Robots leave the factory with one spare window in the connector box, for sockets that a customer may add later. Until then it has to be closed.

- Window 116 x 142 mm. All positions are from its centre.
- M5 nuts are fixed in the wall at (±68, ±76).
- A foam gasket, 156 x 172 mm with 12 mm corner radii, lies on the wall and has to be squeezed evenly from 3 to 2 mm.
- Free space on the wall: 180 x 180 mm.
- Splashed water and glass dust outside; removable with a hand tool.
- One per robot, 1,000 robots a year.

The plate has one task, to press the gasket evenly all round. It therefore has the gasket's own outline, 156 x 172 mm with 12 mm corners. No foam is left bare, and no edge stands out to be caught.

Only four screws hold it, up to 152 mm apart, so it must not bow between them. Flat steel sheet of 3 mm is stiff enough for soft foam and needs no folded edge. A flat piece also leaves the whole middle free if someone later cuts it for a socket.

Foam alone doesn't stop the plate at 2 mm: tightened M5 screws crush it at the corners far below that, and the plate bows between them. Each screw therefore carries two plain M5 washers, 10 mm wide and 1 mm thick, between wall and plate. The screws are tightened against this 2 mm of steel, and the foam keeps its thickness. The gasket's designer is asked to cut its four screw holes to 11 mm, so that the washers lie in them and not on the foam. More than 5 mm of foam is left between each hole and the window.

It is laser-cut in one pass from S235, with four 5.5 mm holes for the M5 screws. Their half millimetre of play takes up the tolerance of the nuts. Tumbling rounds the edges, which would otherwise cut the foam and the fitter's hands. Zinc plating protects it against the splashed water.

The part in FreeCAD (millimetres):

```python
"""Blank plate."""

import FreeCAD as App
import Part
from FreeCAD import Vector

CLEARANCE = {3: 3.4, 4: 4.5, 5: 5.5, 6: 6.6, 8: 9, 10: 11, 12: 13.5, 16: 17.5}  # ISO 273, medium


def grid(us, vs):
    return [(u, v) for u in us for v in vs]


SHEET = 3
PLATE_SIZE = (156, 172)
PLATE_SCREWS = grid((-68, 68), (-76, 76))  # two M5 washers on each, under the plate, keep it 2 mm off the wall


def rounds(d, start, end, spots):
    """A cylinder at each spot."""
    return [Part.makeCylinder(d / 2, end - start, Vector(u, v, start)) for u, v in spots]


thickness = SHEET
holes = [(CLEARANCE[5], PLATE_SCREWS)]

width, height = PLATE_SIZE
sheet = Part.makeBox(width, height, thickness, Vector(-width / 2, -height / 2, 0))
corners = [e for e in sheet.Edges if e.BoundBox.ZLength > thickness / 2]
sheet = sheet.makeFillet(12, corners)
for d, spots in holes:
    sheet = sheet.cut(rounds(d, 0, thickness, spots))

result = sheet
Part.show(result)
```
